Two suction cups hold the middle of a bag under a palletizer's gripper, and this bar carries them. It crosses the underside of a 60 mm wide aluminium beam, which has two T-slots, 15 mm to either side of its middle, with M6 nuts in them. The cups hang 205 mm to either side of the beam's middle on M16 × 1 stems. Each stem has a shoulder below, 30 mm of thread above that, and a nut 8 mm high and 24 mm across its flats. A cup pulls down with at most 95 N. The gripper hangs at the end of a long arm and is moved quickly, so every gram counts. The shop builds 40 grippers a year.

Low mass points to aluminium. The bar is 6061-T6 flat, 460 × 40 × 15 mm, sawn and drilled; it weighs 0.73 kg, where steel of the same size would weigh 2.1 kg.

Each cup hangs 190 mm out from the nearer screw. There 95 N × 190 mm = 18 N m, over the 33.4 × 15² / 6 = 1250 mm³ that the screw's hole leaves, gives 14 MPa. The end sinks by less than 0.4 mm, which a soft cup doesn't notice.

Stem holes of 16.5 mm leave almost 12 mm at each side, and the 24 mm nut sits fully on the 40 mm width. Bar and nut together take 23 mm of the 30 mm thread. The ends run 25 mm past the stems. Two 6.6 mm holes, 30 mm apart, meet the beam's slots. The nuts slide along the slots, so the bar is set square to the beam before its screws are tightened; one screw in each slot then clamps it there.

The model, in CadQuery:

```python
"""Middle bar."""

import cadquery as cq

CLEAR = {4: 4.5, 5: 5.5, 6: 6.6, 8: 9, 10: 11, 12: 13.5, 16: 17.5}


def grid(xs, ys):
    return [(x, y) for x in xs for y in ys]


def both(size):
    return (-size, size)


SLOT_OFF = 15
BAR_T = 15
MIDDLE_BAR_W = 40
MIDDLE_BAR_L = 460
MIDDLE_CUP_YS = both(205)
STEM_THREAD = 16


def make_middle_bar():
    return (
        cq.Workplane("XY")
        .box(MIDDLE_BAR_L, MIDDLE_BAR_W, BAR_T, centered=(True, True, False))
        .faces(">Z")
        .workplane(origin=(0, 0, BAR_T))
        .pushPoints(grid(MIDDLE_CUP_YS, [0]))
        .hole(STEM_THREAD + 0.5)
        .faces(">Z")
        .workplane(origin=(0, 0, BAR_T))
        .pushPoints(grid(both(SLOT_OFF), [0]))
        .hole(CLEAR[6])
    )


result = make_middle_bar()
```
